Twenty-five upright silicon wafers, 100 mm across and 0.525 mm thick, stand in a rack at 4.76 mm pitch. This bar, one on each side, keeps them apart near their widest point while they are lowered in and lifted out. In mm from the rack's middle plane and up from the bench, the wafers' axis is 58 high; facing slot bottoms must be 101 to 103.5 apart, 1.5 to 1.9 wide and flaring. End plates stand 124 apart, centred on the thirteenth wafer, and their M2 screws reach 3 mm into each end at (49, 56) and (49, 66). Neighbours leave heights 43 to 83 free. A hand may press inward at mid-length with 100 N without squeezing a wafer. The rack sees 550 °C, water, isopropanol and ultrasound, and must drain; 600 bars are needed yearly.

Liquid has to pass between the teeth, yet the bar must take a grip. It is milled from 316 flat bar, 25 × 12 × 124 mm, slotted 8.25 mm deep from the front and pocketed 10 mm deep from the back. The two cuts meet, so each slot is open. The end screws' threads run out into the pocket and drain too.

Behind the slots remain two strips of 2.5 × 3.75 mm. With free ends, 100 N gives 3,100 N·mm ÷ 11 mm³ = 280 MPa, so the bar must be cold-drawn. It bends about 1 mm, and the wafers have 1.25 mm a side, because facing slot bottoms are 102.5 mm apart.

Slots close from 2.5 to 1.63 mm, with R0.8 corners that make the bottom almost round. Tips of R1 and 0.6 mm bevels at both slot ends guide a wafer in from above.

The part in CadQuery (millimetres):

```python
"""Comb. Slotted from the front and pocketed from the back (+z), so that liquid and gas pass between the teeth.

The origin is the bar's middle, which stands at (49, 61) in the rack; x runs along the bar, y is upright, +z points away from the wafers.
"""

from math import radians, tan
import cadquery as cq

SLOTS, PITCH = 25, 4.76
ROOT_SPAN = 102.5  # between facing slot bottoms
SLOT_ANGLE = 8
MOUTH_W = 2.5  # between the teeth, in front of the flanks, which close to 1.6 at the bottom
TIP_R, ROOT_R = 1, 0.8
LEAD_IN = 0.6  # bevel round both ends of each upright slot
WIDTH = 110  # of the rack, over the backs of both bars
INSIDE_L = 124  # between the end plates: the bar's length
COMB_W, COMB_T = 25, 12
POCKET_L, POCKET_W, POCKET_DEPTH = 118, 20, 10
POCKET_R, FLOOR_R = 2.2, 1
EDGE_BREAK = 0.2
COMB_SCREW_PITCH = 10
SCREW_D = 2
OUTER_Y = WIDTH / 2
INNER_Y = OUTER_Y - COMB_T
SLOT_DEPTH = ROOT_SPAN / 2 - INNER_Y
ROOT_OUT = SLOT_DEPTH - COMB_T / 2  # of a slot's bottom, from the comb's middle
FLANK_L = SLOT_DEPTH - (COMB_T - POCKET_DEPTH)
ROOT_W = MOUTH_W - 2 * FLANK_L * tan(radians(SLOT_ANGLE / 2))

slot = (
    cq.Workplane("XZ", origin=(0, 0, ROOT_OUT))
    .polyline([
        (-ROOT_W / 2, 0),
        (ROOT_W / 2, 0),
        (MOUTH_W / 2, -FLANK_L),
        (MOUTH_W / 2, -COMB_T),
        (-MOUTH_W / 2, -COMB_T),
        (-MOUTH_W / 2, -FLANK_L),
    ])
    .close()
    .extrude(COMB_W, both=True)
    .edges("|Y and >Z")
    .fillet(ROOT_R)
)
slots = cq.Workplane("XY").rarray(PITCH, 1, SLOTS, 1).eachpoint(lambda loc: slot.val().moved(loc))

comb = (
    cq.Workplane("XY")
    .box(INSIDE_L, COMB_W / 2, COMB_T, centered=(True, False, True))
    .cut(slots)
    .edges("|Y and <Z and (not <X) and (not >X)")
    .fillet(TIP_R)
)
comb = (
    comb.faces(">Y")
    .edges()
    .filter(lambda e: e.Length() < COMB_T - 0.1)  # all but the back and the ends
    .chamfer(LEAD_IN)
)
comb = comb.mirror("XZ", union=True)

pocket = (
    cq.Workplane("XY", origin=(0, 0, COMB_T / 2 - POCKET_DEPTH))
    .box(POCKET_L, POCKET_W, POCKET_DEPTH, centered=(True, True, False))
    .edges("|Z")
    .fillet(POCKET_R)
    .faces("<Z")
    .edges()
    .fillet(FLOOR_R)
)
comb = comb.cut(pocket)
comb = comb.edges(
    cq.selectors.BoxSelector(
        (-POCKET_L / 2 - 1, -POCKET_W / 2 - 1, COMB_T / 2 - 0.1),
        (POCKET_L / 2 + 1, POCKET_W / 2 + 1, COMB_T / 2 + 0.1),
        boundingbox=True,
    )
).chamfer(EDGE_BREAK)

# tapped through into the pocket, which vents them
screws = (
    cq.Workplane("YZ")
    .rarray(COMB_SCREW_PITCH, 1, 2, 1)
    .circle(SCREW_D / 2)
    .extrude(INSIDE_L / 2, both=True)
)

result = comb.cut(screws)
```
